Along each digit of an air-driven exercise glove, a soft bellows has to be held at a fixed height over the cloth. This part holds it at one neck.

- Neck: soft PVC, 11 mm across, straight for 9 mm, its axis 15 mm above the cloth. It is pressed in by hand from the side, after the cloth is finished, and can be taken out again.
- Cloth: 2 mm thick, to be squeezed to 1.2 mm. A 4 mm hole is punched in it over each of the two holes in the plate below.
- Under the cloth lies a nylon plate, 1.6 mm thick, with two 2.7 mm holes 4 mm to each side of the middle, across the digit. They are countersunk to 4.6 mm on the skin side, where nothing may stand out.
- In a closed hand the bellows lifts away from the cloth with up to 20 N.
- The next digit's parts leave 11 mm to each side of the axis.
- 480,000 a year.

The load is upward and the neck goes in from the side, so I put the mouth on the side, where the 20 N doesn't push the neck out. The seat is 11.1 mm and the throat 8.2 mm. The soft neck squeezes through it, helped by a lead-in that flares to 11 mm.

At 480,000 a year it is injection-moulded, in nylon, which is tough and can be hot-formed. The body is 8 mm long, with a 2 mm web in the middle and 1.5 mm rims, so the walls cool evenly. It parts at the web, with 1° of draft each way.

Two 2.6 mm studs pass through cloth and plate, and their ends are hot-staked flush into the countersinks. Each carries 10 N over 5.3 mm², about 2 MPa. Their 3.8 mm collars reach 1.2 mm below the foot and stop the plate there, so the squeeze on the cloth doesn't depend on the operator.

CAD program (build123d, mm):

```python
"""Ring clip, as fitted, with its studs' heads formed; staked = False gives it as moulded.

The origin is on the neck's axis, in the middle of the clip: x runs along the bellows, z away from the cloth, whose top is at z = -15.
"""

from build123d import *

DRAFT = 1
NECK_D = 11
CLIP_W, CLIP_H, CLIP_R, CLIP_WALL, CLIP_WEB, FOOT_W = 8, 15, 10, 1.5, 2, 13
SEAT_D, THROAT, THROAT_RUN, MOUTH, JAW_REACH = NECK_D + 0.1, 8.2, 4.2, 11, 7
STUD_D = 2.6
STUD_COLLAR = 3.8
STUD_HEAD = 4.6
STUD_HEAD_H = 1
STUD_PITCH = 8
CLAMPED = 1.2
CAP_STUD = 2
STUDS = {"ring": ((0, -STUD_PITCH / 2), (0, STUD_PITCH / 2)), "tip": ((CAP_STUD - STUD_PITCH, 0), (CAP_STUD, 0))}
BACKER_T = 1.6
BACKER_UNDER = CLIP_H + CLAMPED + BACKER_T


def drafted(view, plane, depth, draft=DRAFT):
    """A view raised from a plane by depth (lowered, if that is negative), with draft."""
    block = Compound([Solid.extrude_taper(face, (0, 0, abs(depth)), draft) for face in view.faces()])
    return plane.location * (block if depth > 0 else block.mirror(Plane.XY))


def arch(inset=0):
    """A clip seen along the bellows: round on top, drawn in toward the foot."""
    with BuildSketch() as outline:
        with BuildLine():
            top = ThreePointArc((CLIP_R - inset, 0), (0, CLIP_R - inset), (inset - CLIP_R, 0))
            Polyline(top @ 1, (inset - FOOT_W / 2, inset - CLIP_H), (FOOT_W / 2 - inset, inset - CLIP_H), top @ 0)
        make_face()
    return outline.sketch


def mouth(grow=0):
    """The side opening of a ring clip, flared as a lead-in for the neck."""
    with BuildSketch() as opening:
        half = [(0, THROAT / 2 + grow), (THROAT_RUN, THROAT / 2 + grow), (JAW_REACH, MOUTH / 2 + grow), (CLIP_R + 1, MOUTH / 2 + grow)]
        Polygon(*[(y, -z) for y, z in half], *half[::-1], align=None)
        with Locations((JAW_REACH - grow, 0)):
            Rectangle(CLIP_R, 2 * (CLIP_H + 1), align=(Align.MIN, Align.CENTER))
    return opening.sketch


def studs(foot, staked):
    """The two studs under a foot, with their heads formed, or as they are moulded."""
    r, head, plate = STUD_D / 2, STUD_HEAD / 2, CLIP_H + CLAMPED
    proud = STUD_HEAD_H * ((head ** 2 + head * r + r ** 2) / (3 * r ** 2) - 1)  # what the head takes
    end = [(r, STUD_HEAD_H - BACKER_UNDER), (head, -BACKER_UNDER)] if staked else [(r, 0.3 - BACKER_UNDER - proud), (r - 0.3, -BACKER_UNDER - proud)]
    with BuildPart() as stud:
        with BuildSketch(Plane.XZ):
            Polygon((0, 0.5 - CLIP_H), (STUD_COLLAR / 2, 0.5 - CLIP_H), (STUD_COLLAR / 2, -plate), (r, -plate), *end, (0, end[-1][1]), align=None)
        revolve(axis=Axis.Z)
    return [Pos(at) * stud.part for at in STUDS[foot]]


staked = True

outline, hollow, pins = arch() - mouth() - Circle(SEAT_D / 2), arch(CLIP_WALL) - mouth(CLIP_WALL) - Circle(SEAT_D / 2 + CLIP_WALL), studs("ring", staked)
with BuildPart() as clip:
    add(drafted(outline, Plane.YZ, CLIP_W / 2))
    add(drafted(hollow, Plane.YZ.offset(CLIP_W / 2), (CLIP_WEB - CLIP_W) / 2), mode=Mode.SUBTRACT)
    mirror(about=Plane.YZ)
    add(pins)

result = clip.part
```
